- Carries the rotor, brake hub and encoder wheel of a stepper motor, and drives the customer's coupling.
- Datum: the mounting face; depths run rearward.
- Coupling: plain 11 h6, 27 mm ahead of the datum.
- Two bearings, bore 20 mm, at 3 to 15 and 54 to 66 mm. The rear one is locked both ways with a 1.2 mm circlip behind it.
- Two toothed cores, bore 24 mm, with a magnet between them, from 19.3 to 45.3 mm. They go on from the front. A tab 3.96 mm wide reaches in to radius 10.8 mm. No flux may pass from core to core through the shaft.
- Brake hub: bore 12 mm, with its shim from 86 to 101.5 mm; two set screws at 98.7 mm, 90 degrees apart.
- Code wheel: bore 8 mm, 112.1 to 118.6 mm, one set screw at 116.2 mm.
- Loads: 200 N across the free end's middle, 65 N along it, 2.5 N m. Air gap 0.07 mm.
- 5,000 a year.

The shaft must not short the magnet, so it is austenitic stainless 303, which also turns freely. It is turned from bar and ground on a centre hole in each end, so that all seats share one axis.

The diameters step down both ways from a 28 mm collar that stops the cores. They slide over a 23.9 mm shoulder and press on a 24.06 mm knurl. The keyway's floor lies at radius 10.6 mm, outside the 20 mm journal, so it runs out forward without cutting the bearing seat.

Behind the rear journal, a 16 mm neck ends as the stop for the brake hub, and a 10 mm neck as the stop for the code wheel. Undercuts let each part seat squarely. Flats 0.5 mm deep take the set screws, so their burrs cannot jam the hubs.

The 11 mm end is most stressed where its cone begins: bending gives 32 × 200 × 14.5 / (π × 11³) = 22 MPa and the torque 16 × 2500 / (π × 11³) = 10 MPa of shear, together √(22² + 3 × 10²) = 28 MPa, which is low for this steel.

CAD program (CadQuery, mm):

```python
"""Shaft."""

import math
import cadquery as cq

FRONT_L, REAR_L = 16.5, 26  # lengths of the two bells
LEAD_IN = 0.3
SPIGOT_L = 1.5
PAD_H = 2
DRILL_POINT = 140
SHEET_T, STATOR_SHEETS = 0.5, 62
STACK_L = STATOR_SHEETS * SHEET_T
REAR_AT = FRONT_L + STACK_L
BOARD_T = 1.6
CORE_SHEETS = 23
CORE_BORE = 24
KEYWAY_W = 4
KEYWAY_FLOOR = 10.6
MAGNET_T = 3
ROTOR_CLEAR = 0.7  # from the rear core to the rear bell's spigot, which reaches SPIGOT_L into the stator
CORE_L = CORE_SHEETS * SHEET_T
ROTOR_END = REAR_AT - SPIGOT_L - ROTOR_CLEAR
ROTOR_AT = ROTOR_END - 2 * CORE_L - MAGNET_T
BEARING_BORE = 20
BEARING_W = 12
BEARING_AT = 3
REAR_BEARING_AT = 54
SHAFT_GROOVE_D = 19
SHAFT_GROOVE_W = 1.3
FRONT_SHOULDER = BEARING_AT + BEARING_W
SHAFT_CLIP_AT = REAR_BEARING_AT + BEARING_W
BRAKE_AT = REAR_AT + REAR_L + PAD_H
BRAKE_L = 16
BRAKE_GAP = 0.2
ARMATURE_T = 2.5
DISC_SPRING_T = 0.3
HUB_BORE = 12
HUB_SLEEVE_L = 8
HUB_L = 7
HUB_SCREW_Z = 4.2
HUB_SHIM_T = 0.5
HUB_AT = BRAKE_AT + BRAKE_L + BRAKE_GAP + ARMATURE_T + DISC_SPRING_T
CUP_L = 31.5  # from the brake's mounting face to the encoder's board
ENCODER_AT = BRAKE_AT + CUP_L
WHEEL_Z = 5
WHEEL_BORE = 8
WHEEL_HUB_L = 5
WHEEL_NOSE_L = 1.5
WHEEL_SCREW_Z = 2.6
READER_AT = ENCODER_AT + BOARD_T
WHEEL_AT = READER_AT + WHEEL_Z
SHAFT_D, SHAFT_L, SHAFT_EDGE, CONE_AT = 11, 27, 0.7, 1
CENTRE_D, CENTRE_MOUTH, CENTRE_L = 2.2, 2.9, 3
JOURNAL_D, KNURL_D = BEARING_BORE + 0.01, CORE_BORE + 0.06  # press seats of bearings and cores
SHOULDER_D, COLLAR_D, COLLAR_L = CORE_BORE - 0.1, 28, 5  # the bearings stop on the shoulders and the cores on the collar
BRAKE_SEAT_D, TAIL_D = HUB_BORE - 0.02, WHEEL_BORE - 0.01
BRAKE_NECK_D, TAIL_NECK_D = 16, 10  # hub and code wheel stop on their ends
UNDERCUT = 0.2  # at each shoulder, as wide as the circlip's groove
FLAT_DEPTH, FLAT_REACH, FLAT_RUNOUT_R = 0.5, 3, 2.4  # flats under the set screws
JOURNAL_END = SHAFT_CLIP_AT + 3.5
HUB_STOP, WHEEL_STOP = HUB_AT - HUB_SLEEVE_L - HUB_SHIM_T, WHEEL_AT - WHEEL_NOSE_L
BRAKE_SEAT_END = HUB_AT + HUB_L
SHAFT_END = WHEEL_AT + WHEEL_HUB_L
TOP_FLATS = [(BRAKE_SEAT_D, HUB_AT + HUB_SCREW_Z - FLAT_REACH, BRAKE_SEAT_END), (TAIL_D, WHEEL_AT + WHEEL_SCREW_Z - FLAT_REACH, SHAFT_END)]
SIDE_FLAT_AT = TOP_FLATS[0][1] - 1.5
FRONT_GROOVES = [(JOURNAL_D - 2 * UNDERCUT, FRONT_SHOULDER - SHAFT_GROOVE_W), (KNURL_D - 2 * UNDERCUT, ROTOR_END - SHAFT_GROOVE_W)]  # diameter, and depth of the front flank
REAR_GROOVES = [(JOURNAL_D - 2 * UNDERCUT, REAR_BEARING_AT), (SHAFT_GROOVE_D, SHAFT_CLIP_AT), (BRAKE_SEAT_D - 2 * UNDERCUT, HUB_STOP), (TAIL_D - 2 * UNDERCUT, WHEEL_STOP)]


def tan(angle):
    return math.tan(math.radians(angle))


def shaft_profile():
    """(radius, depth) from the front end to the rear end, without the grooves."""
    nose, journal, shoulder, knurl, collar = SHAFT_D / 2, JOURNAL_D / 2, SHOULDER_D / 2, KNURL_D / 2, COLLAR_D / 2
    neck, seat, tail_neck, tail, collar_end = BRAKE_NECK_D / 2, BRAKE_SEAT_D / 2, TAIL_NECK_D / 2, TAIL_D / 2, ROTOR_END + COLLAR_L
    return [(nose - SHAFT_EDGE, -SHAFT_L), (nose, SHAFT_EDGE - SHAFT_L), (nose, CONE_AT), (journal - LEAD_IN, BEARING_AT), (journal, BEARING_AT + 2 * LEAD_IN), (journal, FRONT_SHOULDER),
            (shoulder - LEAD_IN, FRONT_SHOULDER), (shoulder, FRONT_SHOULDER + 2 * LEAD_IN), (shoulder, ROTOR_AT - 1), (knurl, ROTOR_AT - 0.5), (knurl, ROTOR_END),
            (collar - LEAD_IN, ROTOR_END), (collar, ROTOR_END + LEAD_IN), (collar, collar_end - LEAD_IN), (collar - LEAD_IN, collar_end), (shoulder, collar_end),
            (shoulder, REAR_BEARING_AT - LEAD_IN), (shoulder - LEAD_IN, REAR_BEARING_AT), (journal, REAR_BEARING_AT), (journal, JOURNAL_END - 2 * LEAD_IN), (journal - LEAD_IN, JOURNAL_END),
            (neck, JOURNAL_END), (neck, HUB_STOP), (seat, HUB_STOP), (seat, BRAKE_SEAT_END - LEAD_IN), (seat - LEAD_IN, BRAKE_SEAT_END),
            (tail_neck, BRAKE_SEAT_END), (tail_neck, WHEEL_STOP), (tail, WHEEL_STOP), (tail, SHAFT_END - LEAD_IN), (tail - LEAD_IN, SHAFT_END)]


mouth = (CENTRE_MOUTH - CENTRE_D) / 2 / tan(30)
shaft = (
    cq.Workplane("XZ")
    .polyline([(0, -SHAFT_L), *shaft_profile(), (0, SHAFT_END)])
    .close()
    .revolve(360, (0, 0, 0), (0, 1, 0))
)
grooves = (
    cq.Workplane("XZ")
    .pushPoints([(d / 2, start) for d, start in FRONT_GROOVES + REAR_GROOVES])
    .rect(1, SHAFT_GROOVE_W, centered=False)
    .revolve(360, (0, 0, 0), (0, 1, 0))
)
shaft = shaft.cut(grooves)

# keyway for the cores' tabs, open toward the front
keyway = (
    cq.Workplane("XZ", origin=(0, KEYWAY_FLOOR, (BEARING_AT + ROTOR_END) / 2))
    .slot2D(ROTOR_END - BEARING_AT + KEYWAY_W, KEYWAY_W, 90)
    .extrude(-COLLAR_D / 2)
)
shaft = shaft.cut(keyway)

# a centre hole in each end
centre = (
    cq.Workplane("XZ")
    .polyline([(0, 0), (CENTRE_MOUTH / 2, 0), (CENTRE_D / 2, mouth), (CENTRE_D / 2, CENTRE_L), (0, CENTRE_L + CENTRE_D / 2 / tan(DRILL_POINT / 2))])
    .close()
    .revolve(360, (0, 0, 0), (0, 1, 0))
)
shaft = shaft.cut(centre.translate((0, 0, -SHAFT_L)))
shaft = shaft.cut(centre.rotate((0, 0, 0), (1, 0, 0), 180).translate((0, 0, SHAFT_END)))

# flats under the set screws, open toward the rear: one on top of each seat, and one on the side of the brake's
for d, start, end in TOP_FLATS:
    flat = cq.Workplane("XY").box(d, 2, end - start, centered=(True, False, False))
    shaft = shaft.cut(flat.translate((0, d / 2 - FLAT_DEPTH, start)))
side_flat = (
    cq.Workplane("XY")
    .box(10, BRAKE_SEAT_D, 20, centered=(False, True, False))
    .edges("|Y")
    .fillet(FLAT_RUNOUT_R)
    .translate((BRAKE_SEAT_D / 2 - FLAT_DEPTH, 0, SIDE_FLAT_AT))
)
shaft = shaft.cut(side_flat)

result = shaft
```
